Two equal arms carry a furnace's fold-down door, 2,000 a year. Each turns on a pivot hidden behind a fixed sill. Measures are in mm from the pivot with the door shut, back (+) or forward (-), then up.
- Pivot: a 9.94 journal with 4 mm of length free for the arm. A disc spring and a washer, both 20 across, bear on the arm's two sides there.
- Sill: its front top edge is at -15, +19. A slot lets the arm through its top from -7 back. The door opens by 90° and must clear that edge.
- Door: M4 screws at -5.5, and +37, +57, +85, +213; the door needs 1 mm of setting each way.
- Spring hook at +25, -22, up to 85 N.
- Pressed 4 mm cross pin at +42, -13.
- Earth screw M4 at +34, +16.
- Open, the arm lands on a fixed edge 2 forward of the pivot, 14 to 18 above it.
- Load: 50 N on each arm, half of the door's 100 N, at 240 from the pivot, on the open door.

A straight arm would hit the sill, so this one is a gooseneck. From the pivot it goes back, up through the slot, then forward over the sill to the door. Turned by 90°, the forward part hangs 14 mm in front of the sill.

All of it lies in one plane, so it is laser-cut from 4 mm stainless 304 and tumbled, with no bends. The neck is 14 mm wide and the door's leg 13. The worst place is opposite the stop, where the load gives 50 × 240 = 12,000 N mm on a section of 123 mm³, or 98 MPa, under half of yield. The gooseneck's inner corners have radii of 4 to 8 mm.

A straight edge 2 mm above the pivot becomes the upright stop face when the door is open. The pivot hole is cut small and reamed to 10 mm, since a laser edge would wear the journal. The door's holes are 6 mm for M4 screws, which gives the 1 mm of setting. The earth screw has no nut, so its hole, drawn at 4 mm, is cut at 3.3 mm and tapped M4.

The model, in OpenSCAD:

```openscad
// Hinge arm, door shut. y runs back from the furnace's front and z up from the bench,
// so the pivot is at y = 15, z = 147.

$fn = 96;

SKIN = 1;
PLATE = 4;
BEND = 2 * SKIN;
DOOR_Z = 174;
DOOR_SIDE = 17;
EDGE_Y = 9.5;
EDGE_ZS = [184, 204, 232, 360];
SETTING_HOLE = 6;  // the door is set on its arms, 1 mm each way, until it shuts flat
PIVOT_Y = 15;
PIVOT_Z = 147;
HUB_R = 10.5;
JOURNAL_D = 10;
STOP_Y = 13;
HOOK = [40, 125];
BOND = [49, 163];
TOE_Y = 57;
TOE_Z = 134;
TOE_R = 4.5;
PIN_D = 4;

low = DOOR_Z + BEND;
top = EDGE_ZS[3] + 8;
stop = PIVOT_Z + PIVOT_Y - STOP_Y;
throat = [42, low];
knee = [56, low + 13];
elbow = [DOOR_SIDE - SKIN, low + 13];
tail = [
    [HOOK[0] - 6, PIVOT_Z - 12],
    [HOOK[0] - 6, HOOK[1] - 6],
    [HOOK[0] + 6, HOOK[1] - 6],
    [HOOK[0] + 6, TOE_Z - TOE_R]
];
toe = [
    [TOE_Y + TOE_R, TOE_Z - TOE_R],
    [TOE_Y + TOE_R, TOE_Z + TOE_R],
    [knee[0], TOE_Z + 10]
];
outline = concat(
    [[3, top], [3, low], throat, [42, stop], [PIVOT_Y, stop], [PIVOT_Y, PIVOT_Z - HUB_R + 1]],
    tail,
    toe,
    [knee, elbow, [elbow[0], top]]
);
rounds = [
    [throat, 6], [knee, 14], [elbow, 8], [[42, stop], 4],
    [tail[0], 3], [tail[1], 5], [tail[2], 5], [toe[0], TOE_R]
];

function unit(v) = v / norm(v);

// The arc of radius r that rounds corner p between its neighbours a and b.
function arc(a, p, b, r, steps = 24) =
    let (
        u = unit(a - p),
        v = unit(b - p),
        half = acos(u * v) / 2,
        centre = p + unit(u + v) * r / sin(half),
        from = p + u * r / tan(half) - centre,
        start = atan2(from[1], from[0]),
        sweep = sign(u[1] * v[0] - u[0] * v[1]) * (180 - 2 * half)
    )
    [for (i = [0 : steps])
        let (t = start + sweep * i / steps)
        centre + r * [cos(t), sin(t)]];

// A polygon; rounds pairs corners with their radii.
module rounded_polygon(corners, rounds) {
    n = len(corners);
    polygon([
        for (i = [0 : n - 1])
            let (
                p = corners[i],
                r = [for (q = rounds) if (q[0] == p) q[1]]
            )
            each (len(r) == 0
                ? [p]
                : arc(corners[(i + n - 1) % n], p, corners[(i + 1) % n], r[0]))
    ]);
}

module holes(places, d) {
    for (p = places)
        translate(p) circle(d = d);
}

module arm() {
    rotate([90, 0, 90])
        linear_extrude(PLATE)
            difference() {
                union() {
                    rounded_polygon(outline, rounds);
                    translate([PIVOT_Y, PIVOT_Z]) circle(HUB_R);
                }
                holes([[PIVOT_Y, PIVOT_Z]], JOURNAL_D);
                holes([HOOK, BOND], 4);
                holes([[TOE_Y, TOE_Z]], PIN_D);
                holes([for (z = EDGE_ZS) [EDGE_Y, z]], SETTING_HOLE);
            }
}

arm();
```
